- Backs up a polyurethane bumper that ends the turn of a handling column.
- Datum: the top of the steel plate it stands on, and the plane of the bumper's back.
- Bumper: 40 mm in diameter, with an M8 stud 16 mm long; its axis is horizontal, 22.2 mm above the plate.
- The plate, 18.2 mm thick, has two M10 threads, 25 mm behind the bumper's back and 12 mm to each side of its axis.
- A sheet cover stands 29 mm from the axis on one side.
- Push along the bumper's axis: 4.8 kN, at each overrun.
- Two per machine, 80 a year, indoors.

A solid block does this with the least work: flat bar of 38.1 × 44.45 mm, sawn to 45 mm. The bar's own faces back the whole 40 mm bumper, and nothing needs milling. Half the width is 22.5 mm, which clears the cover.

The push tries to tip the block over its rear edge: 4.8 kN × 22.2 mm = 107 N m. The screws stand 13.1 mm from that edge, so they pull 4.1 kN each, little for M10.

Both 11 mm screw holes run through the full height, so long screws clamp the block. The stud's M8 thread runs between them, leaving 2.5 mm of steel on each side. It goes right through, which spares a blind tap. Zinc plating is enough indoors.

The part in build123d (millimetres):

```python
"""Bumper block."""

from build123d import *

CLEAR = {3: 3.4, 4: 4.5, 5: 5.5, 6: 6.6, 8: 9, 10: 11, 12: 13.5, 16: 17.5}
UP = (0, 0, 1)
NEAR = (0, -1, 0)
SIDES = (-1, 1)
BUMPER_BLOCK, BUMPER_SCREW = (45, 38.1, 44.45), (12, 25)
BUMPER_Z = BUMPER_BLOCK[2] / 2


def at(x, y, z, way=UP):
    """A place whose z points along way: out of the face that a hole or a screw enters."""
    return Plane(origin=(x, y, z), z_dir=way).location


def spots(points, z, way=UP):
    return [at(x, y, z, way) for x, y in points]


BUMPER_SEAT, BUMPER_POINTS = at(0, 0, BUMPER_Z, NEAR), [(s * BUMPER_SCREW[0], BUMPER_SCREW[1]) for s in SIDES]


def cut(places, profile):
    tool = Solid.revolve(Face(Wire.make_polygon([(r, 0, z) for r, z in profile])), 360, Axis.Z)
    with Locations(*places):
        add(tool, mode=Mode.SUBTRACT)


def drill(places, d, depth):
    cut(places, [(0, 0.5), (d / 2, 0.5), (d / 2, -depth), (0, -depth)])


with BuildPart() as block:
    Box(*BUMPER_BLOCK, align=(Align.CENTER, Align.MIN, Align.MIN))
    drill(spots(BUMPER_POINTS, BUMPER_BLOCK[2]), CLEAR[10], BUMPER_BLOCK[2])
    drill([BUMPER_SEAT], 8, BUMPER_BLOCK[1])

result = block.part
```
